This shaft carries a gear and is itself the inner raceway of two needle bearings. The datum is the middle of the gear.

The gear's bore is 5.2 mm in diameter and 4.1 mm long. On each side of it is a recess 7.0 mm in diameter and 0.8 mm deep; then the gear ends. The bearings are full-complement drawn cups for a 4.76 mm shaft. They lie from 3.45 to 9.8 mm on either side, and the housing's faces are at 10.15 mm, but at 9.95 mm on the far side, where a shallow channel crosses the bearing's seat. Beyond them nothing may show.

The shaft goes in from one side, through the gear and into the far bearing, and must stop at the right depth. The near bearing is pressed in after it. It may not turn or creep in the gear. The load is 110 N across the middle, or 220 N if the machine jams, over a swing of 52°. It is greased for life. Yearly need: 2,000.

Needles run straight on the shaft, so it is 100Cr6, turned, hardened through and ground. Raceways and seat are ground in one holding, which keeps them concentric. As the raceways reach both ends, this must be done between centres: a shaft with plain ends would have to be gripped on one raceway while the other is ground. So each end has a 60° centre hole, 1 mm in diameter with a 2.1 mm mouth and 1.9 mm deep, drilled before hardening. It leaves a wall of at least 1.5 mm under the raceway.

The ends are 4.76 mm in diameter and pass the gear's bore freely. Only the seat in the middle, 5.215 mm, is tight, by 0.015 mm. So the far raceway is not scraped on its way through, and a 30° cone leads the seat in. Behind it a collar of 6.5 mm diameter and 0.8 mm width lands in the gear's recess and ends the pressing.

Necks 0.8 mm wide and 0.1 mm deep on both sides of the collar let the grinding wheel run out.

At 220 N each bearing takes 110 N, 6.6 mm from the middle, which bends the seat with 110 × 6.6 / 13.9 = 52 MPa. The length is 19.05 mm, so the near end stays 0.6 mm inside the housing, and the far end 0.4 mm below the channel's floor.

The model, in FreeCAD:

```python
"""Pinion shaft."""

from math import radians, tan
import FreeCAD as App
import Part
from FreeCAD import Vector

LEAD_IN = 0.3
SEAL_LEAD_ANGLE = 30
PINION_W = 5.0
HUB_H = 0.35
PINION_L = PINION_W + 2 * HUB_H
PINION_BORE = 5.2
SHAFT_D, SHAFT_L = 4.76, 19.05
SHAFT_SEAT_D = PINION_BORE + 0.015  # only the seat is tight; the raceway ahead of it passes the pinion's bore freely
COLLAR_D, COLLAR_W = 6.5, 0.8  # it ends the pressing, in the pinion's recess
SHAFT_SEAT_END = PINION_L / 2 - COLLAR_W
SHAFT_NECK_W, SHAFT_NECK = 0.8, 0.1  # run-outs for the grinding wheel beside the collar
CENTRE_D, CENTRE_MOUTH, CENTRE_DEPTH = 1.0, 2.1, 1.9  # a hole in each end, to grind raceways and seat between centres
CENTRE_ANGLE, CENTRE_POINT = 60, 120  # its cone, and the point of its drill


def turned(outline):
    """A solid of revolution about z from (radius, z) corners."""
    points = [Vector(x, 0, z) for x, z in outline]
    face = Part.Face(Part.makePolygon(points + points[:1]))
    return face.revolve(Vector(0, 0, 0), Vector(0, 0, 1), 360)


r, seat, collar, end = SHAFT_D / 2, SHAFT_SEAT_D / 2, COLLAR_D / 2, SHAFT_L / 2
lead = (seat - r) / tan(radians(SEAL_LEAD_ANGLE))
pilot, mouth = CENTRE_D / 2, CENTRE_MOUTH / 2
cone, point = (mouth - pilot) / tan(radians(CENTRE_ANGLE / 2)), pilot / tan(radians(CENTRE_POINT / 2))
centre = [(0, end - CENTRE_DEPTH), (pilot, end - CENTRE_DEPTH + point), (pilot, end - cone), (mouth, end)]  # the upper hole, from its bottom out
shaft = turned([*[(x, -z) for x, z in centre], (r - LEAD_IN, -end), (r, LEAD_IN - end), (r, -SHAFT_SEAT_END - lead), (seat, -SHAFT_SEAT_END),
                (seat, SHAFT_SEAT_END - SHAFT_NECK_W), (seat - SHAFT_NECK, SHAFT_SEAT_END - SHAFT_NECK_W), (seat - SHAFT_NECK, SHAFT_SEAT_END),
                (collar, SHAFT_SEAT_END), (collar, PINION_L / 2),
                (r - SHAFT_NECK, PINION_L / 2), (r - SHAFT_NECK, PINION_L / 2 + SHAFT_NECK_W), (r, PINION_L / 2 + SHAFT_NECK_W),
                (r, end - LEAD_IN), (r - LEAD_IN, end), *reversed(centre)])

result = shaft
Part.show(result)
```
